- Axle of a two-wheeled toy wagon, put together by a child.
- Datum: the wagon's centre line.
- Turns in 4.0 mm round sockets in two ABS side walls, 6.5 mm thick, centred at ±14 mm. No grease.
- Wheels are pressed on from both ends. Their outer faces stand at ±32.7 mm and their treads are centred at ±26.45 mm.
- A bush, 6.3 mm long, follows outside each wheel.
- Wheels and bushes have hexagonal bores for a shaft 3.3 mm across flats.
- Load: a child leans on the wagon with 30 N. That puts 15 N on each wheel, or up to 26 N on one if the press is off centre.
- 100,000 a year.

One section has to grip and to turn. A hexagon of 3.3 mm across flats drives the wheels, and its corners are rounded to 3.75 mm, so they run in the 4.0 mm sockets with 0.25 mm of play.

Acetal slides well on ABS without grease. Under a central press, 15 N acts 12.45 mm outside the wall's middle, which gives 187 N mm. With a corner outermost, the hexagon's section modulus is 0.104 × 3.3³ = 3.7 mm³, so the stress is 50 MPa, below acetal's yield of about 65 MPa. With 26 N on one wheel it reaches 87 MPa, and the shaft may bend; that is to be tested.

The bushes end at 32.7 + 6.3 = 39 mm. At 80 mm long the shaft stands out by 1 mm at each end, so both bushes are gripped over their full length. The ends are chamfered by 0.4 mm to find the bores, and each has a hole 1.4 mm across and deep.

The part in CadQuery (millimetres):

```python
"""Long shaft, along z from one end: the wagon's centre line lies at z = 40."""

import cadquery as cq

RUN = 0.25  # play of a shaft in a socket
SOCKET_D = 4
HEX = 3.3  # kit shaft, across flats
LONG_SHAFT_L = 80
SHAFT_HOLE = 1.4


def hex_bar(length):
    """Kit shaft from z = 0 up: the flats grip a hub, the round corners run in a socket."""
    hexagon = (
        cq.Workplane("XY")
        .transformed(rotate=(0, 0, 30))
        .polygon(6, HEX, circumscribed=True)
        .extrude(length)
    )
    return (
        cq.Workplane("XY")
        .circle((SOCKET_D - RUN) / 2)
        .extrude(length)
        .edges("%CIRCLE")
        .chamfer(0.4)
        .intersect(hexagon)
    )


length = LONG_SHAFT_L

result = (
    hex_bar(length)
    .faces("<Z")
    .workplane(origin=(0, 0, 0))
    .hole(SHAFT_HOLE, SHAFT_HOLE)
    .faces(">Z")
    .workplane(origin=(0, 0, length))
    .hole(SHAFT_HOLE, SHAFT_HOLE)
)
```
